Fixed axle for the idler at the tip of a robot's pivoting track arm. It must also let a mechanic tighten the track.

- Sits between two aluminium plates, 74 mm apart inside. Each has one 9 mm hole for an M8 screw, in line with the other.
- Carries two sealed ball bearings, bore 20 mm, width 14 mm. Their outer faces are 50 mm apart, midway between the plates.
- A loose collar, 12 mm long, fills the space on one side of the bearings.
- The track round the idler is 70 mm wide and leaves 2 mm beside each plate. The plates close its sides.
- The idler must move at least 5 mm along the arm.
- Load at peak torque: 3.1 kN from the tip and 4.7 kN of track pull at right angles to it, together 5.6 kN. The load's direction stays fixed to the axle.
- Wet and muddy; 160 a year.

The plates have round holes, so the adjustment has to be in the axle. I put its M8 threads 3 mm off centre at both ends. Half a turn moves the idler 6 mm along the arm, and the two screws then clamp the axle against the plates. A 5 mm cross hole in the shoulder would be of no use for turning it: it would lie 3.5 to 8.5 mm from the plate, and the track covers everything from 2 mm on, so no bar gets in. Instead there is a 5 mm hexagon socket, 6 mm deep, below the core hole at the collar's end. It is broached before the thread is cut; its corners, 5.8 mm across, pass the 6.75 mm core hole, and its 5.1 mm pilot hole goes 3 mm deeper for the chips. With both screws slack and that end's screw taken out, a T-handled key reaches the socket through the plate. Even the full 4.7 kN of track pull, 3 mm off centre, asks for only 14 N m. The other screw is then tightened and holds the setting while the first goes back.

It is turned from C45 and blackened. A shoulder 27 mm across and 12 mm long sets the bearings' place on one side; the loose collar does so on the other. The bearing length is 19.98 mm, a sliding fit. The inner rings stand still under the load, so they don't creep, and the idler slides off with its bearings.

Each bearing takes 2.8 kN, 19 mm from a plate. That bends the axle by 53 N m, about 75 MPa where the thread's core hole weakens it, far below C45's yield.

The model, in CadQuery:

```python
"""Idler axle."""

import math
import cadquery as cq

RIM_W = 50
SPACER_L = 74
ECCENTRIC = 3
THREAD, THREAD_L = 8, 18
SOCKET_HEX, SOCKET_L = 5, 6
SOCKET_PILOT, CHIP_ROOM = 5.1, 3
PITCH = {3: 0.5, 4: 0.7, 5: 0.8, 6: 1, 8: 1.25, 10: 1.5, 12: 1.75}
SHAFT_SLIDE = 0.02
EDGE = 0.5


def tap(body, face, d, depth):
    """Blind threads, with the core drilled two pitches deeper."""
    for across, deep in ((d, depth), (d - PITCH[d], depth + 2 * PITCH[d])):
        body = body.faces(face).workplane(origin=(ECCENTRIC, 0, 0)).hole(across, deep)
    return body


IDLER_GAP = (SPACER_L - RIM_W) / 2

SOCKET_Z = SPACER_L - THREAD_L - 2 * PITCH[THREAD]  # the floor of the core hole at the collar's end

# its inner rings stand still, and lie between the shoulder and the collar
axle = (
    cq.Workplane("XY")
    .circle(27 / 2)
    .extrude(IDLER_GAP)
    .edges("%CIRCLE")
    .chamfer(EDGE)
    .faces(">Z")
    .workplane(origin=(0, 0, 0))
    .circle((20 - SHAFT_SLIDE) / 2)
    .extrude(SPACER_L - IDLER_GAP)
    .faces(">Z")
    .edges()
    .chamfer(EDGE)
)

# its threads lie off centre: a key in the hexagon socket, put in through the plate, turns it and tightens the track
axle = tap(axle, ">Z", THREAD, THREAD_L)
axle = tap(axle, "<Z", THREAD, THREAD_L)

pilot = (
    cq.Workplane("XY", origin=(ECCENTRIC, 0, SOCKET_Z))
    .circle(SOCKET_PILOT / 2)
    .extrude(-(SOCKET_L + CHIP_ROOM))
)
socket = (
    cq.Workplane("XY", origin=(ECCENTRIC, 0, SOCKET_Z))
    .polygon(6, SOCKET_HEX / math.cos(math.pi / 6))
    .extrude(-SOCKET_L)
)

result = axle.cut(pilot).cut(socket)
```
